In a drone's battery, four 21700 cells lie side by side, 22.4 mm from centre to centre. The first two are in parallel, and so are the last two. One conductor across their end faces joins the first pair in series with the second.

Between the pairs it carries 15 A in hover and 53 A at full thrust, for seconds at a time. Heat here goes straight into the cells, so keep the loss under 1 W at the peak. The cells are 21.2 mm across and sleeved. At the positive end an insulating ring covers the can's rim, which is negative and which the conductor crosses; without the ring it would short the cell. There is 4.6 mm between their ends and the case wall, shared with a thin sensing wire.

Each pack has two such rows: 400 pieces a year.

Low loss in a thin part points to copper. The strip is 10 wide and 0.3 thick, a section of 3 mm². Between the pairs, 22.4 mm of it has 0.13 mΩ and loses 0.36 W at 53 A. The two outer stretches carry half the current and bring the total to about 0.55 W. Nickel of the same size has about four times the resistance and would lose over 2 W.

The length is 3 × 22.4 + 10 = 77.2, so the strip reaches 5 past the centres of the end cells and gives every weld the same 10 mm of width. It stays well inside the cells' outline. At 0.3 it leaves nearly all of the gap to the sensing wire.

The corners are rounded by 1.5, so they don't cut insulation. It is a flat laser-cut blank, laser-welded to the cells, because copper conducts too well for easy spot welding.

The part in CadQuery (millimetres):

```python
"""Series strip. Joins a row's front pair of cells to its rear pair"""

import cadquery as cq

CELL_PITCH = 22.4
STRIP_T = 0.3
STRIP_W = 10
STRIP_TAB = (2.6, 8)
length = 3 * CELL_PITCH + STRIP_W
tab = False

strip = (
    cq.Workplane("XY")
    .box(length, STRIP_W, STRIP_T, centered=(False, True, False))
    .edges("|Z")
    .fillet(0.5 if tab else 1.5)
)
if tab:
    strip = strip.union(
        cq.Workplane("XY")
        .box(2 * STRIP_TAB[0], STRIP_TAB[1], STRIP_T, centered=(True, True, False))
        .edges("|Z")
        .fillet(0.5)
        .translate((length, 0, 0))
    )

result = strip
```
